Rail-side wall of a welded truck that carries one end of a gantry. Heights are from the rail head, lengths from the beam's front face, rearward positive.

- Two 20 mm axles at -290 and 710, height 55; up to 3.7 kN each on this wall.
- Beam seat from -20 to 680, underside at 521.
- Decks before and behind the seat, tops at 332.
- End plates, inner faces at -479 and 894.
- Inside each end plate a roller bar, 70 long, crosses the wall at height 3 to 19; its nuts need spanner room up to 95.
- Grommets for 50 mm holes at height 160: at 160, and at -370 on the left truck only.
- A motor shelf is welded on from 40 to 260, below 135.
- On the left truck an 80 mm square console post is welded on from -410 to -330, from height 205 up; the front cable hole serves it.
- A cover takes M6 screws at height 314, at -250, 100, 450 and 800.

One part for both sides, 120 a year, among slag and dust.

Every interface lies in one plane, so the wall is a single flat plate of S235, laser-cut, with the axle holes reamed to 20 mm. It is 1,373 mm long, and its middle rises as a 700 mm wide leg to the beam seat, so no joint crosses the load path from seat to axles. The inner corners of the leg have 8 mm radii.

At 10 mm thick, the axle's pressure in its hole is 3700 / (20 x 10) = 19 MPa, and the cover's M6 screws find 10 mm of thread without nuts. The lower edge lies 8 mm below the rail head, which leaves 53 mm of plate under each axle hole.

Both lower corners are cut out, 70 mm long and up to height 95. The roller bars pass through there, and a spanner reaches their nuts.

The plate has no handed features. Both trucks get both cable holes, and the right one leaves its front hole unused. That saves a second part number.

The part in build123d (millimetres):

```python
"""Truck outer side. y runs rearward from the beam's front face; z = 0 is the plate's lower edge, 8 below the rail head.
The constants give heights from the floor, where the rail head is at 805."""

from build123d import *

X = Vector(1, 0, 0)
Y = Vector(0, 1, 0)
TRACK_TOP = 680
RAIL_HIGH = 105
PAD_T = 20
RAIL_BASE = TRACK_TOP + PAD_T
RAIL_TOP = RAIL_BASE + RAIL_HIGH
NOSE_Y, TAIL_Y, LEG_FRONT, LEG_BACK = -485, 900, -20, 680
TRUCK_BOTTOM = 797
TRUCK_TOP = 1137
SIDE_T, WALL_T, WALL_R, SEAT_T = 10, 6, 8, 15
BODY_FRONT = NOSE_Y + WALL_T
BODY_BACK = TAIL_Y - WALL_T
AXLE_YS = (-290, 710)
WHEEL_D = 110
AXLE_Z = RAIL_TOP + WHEEL_D / 2
AXLE_D = 20
BAR_Y = 70
BAR_WINDOW = 900
HOOD_SCREW_YS, HOOD_SCREW_Z = (-250, 100, 450, 800), 1119
TRUCK_CABLE_Y = 160
TRUCK_CABLE_Z = 965
CABLE_HOLE = 50
BEAM_BOTTOM = 1355
LEG_BED = 2
BEAM_FOOT_T = 12
LEG_TOP = BEAM_BOTTOM - BEAM_FOOT_T - LEG_BED - SEAT_T
MAST_Y = -370


def block(x0, x1, y0, y1, z0, z1, mode=Mode.ADD):
    with Locations(((x0 + x1) / 2, (y0 + y1) / 2, (z0 + z1) / 2)):
        Box(abs(x1 - x0), abs(y1 - y0), abs(z1 - z0), mode=mode)


def boss(d, points, along, length, mode=Mode.ADD):
    with Locations(*[Plane(p, z_dir=along) for p in points]):
        Cylinder(d / 2, length, align=(Align.CENTER, Align.CENTER, Align.MIN), mode=mode)


def holes(d, points, along, depth):
    boss(d, points, along, depth, Mode.SUBTRACT)


def outline(corners, plane=Plane.XY):
    """A face through corners (x, y) or (x, y, radius)."""
    face = Face(Wire.make_polygon([c[:2] for c in corners]))
    for x, y, radius in [c for c in corners if len(c) > 2]:
        face = face.fillet_2d(radius, [face.vertices().sort_by_distance((x, y, 0))[0]])
    return plane * face


def side_view(z):
    """A sketch plane for machine y and z, on a piece whose origin stands at that height."""
    return Plane((0, 0, -z), x_dir=Y, z_dir=X)


def truck_side():
    corners = [(BODY_FRONT, TRUCK_BOTTOM), (BODY_BACK, TRUCK_BOTTOM), (BODY_BACK, TRUCK_TOP), (LEG_BACK, TRUCK_TOP, WALL_R), (LEG_BACK, LEG_TOP),
               (LEG_FRONT, LEG_TOP), (LEG_FRONT, TRUCK_TOP, WALL_R), (BODY_FRONT, TRUCK_TOP)]
    extrude(outline(corners, side_view(TRUCK_BOTTOM)), SIDE_T / 2, both=True)
    holes(AXLE_D, [(-SIDE_T / 2, y, AXLE_Z - TRUCK_BOTTOM) for y in AXLE_YS], X, SIDE_T)


with BuildPart() as p:
    truck_side()
    for y, way in ((BODY_FRONT, 1), (BODY_BACK, -1)):
        block(-SIDE_T, SIDE_T, y, y + way * BAR_Y, 0, BAR_WINDOW - TRUCK_BOTTOM, Mode.SUBTRACT)
    holes(CABLE_HOLE, [(-SIDE_T / 2, y, TRUCK_CABLE_Z - TRUCK_BOTTOM) for y in (MAST_Y, TRUCK_CABLE_Y)], X, SIDE_T)
    holes(6, [(-SIDE_T / 2, y, HOOD_SCREW_Z - TRUCK_BOTTOM) for y in HOOD_SCREW_YS], X, SIDE_T)

result = p.part
```
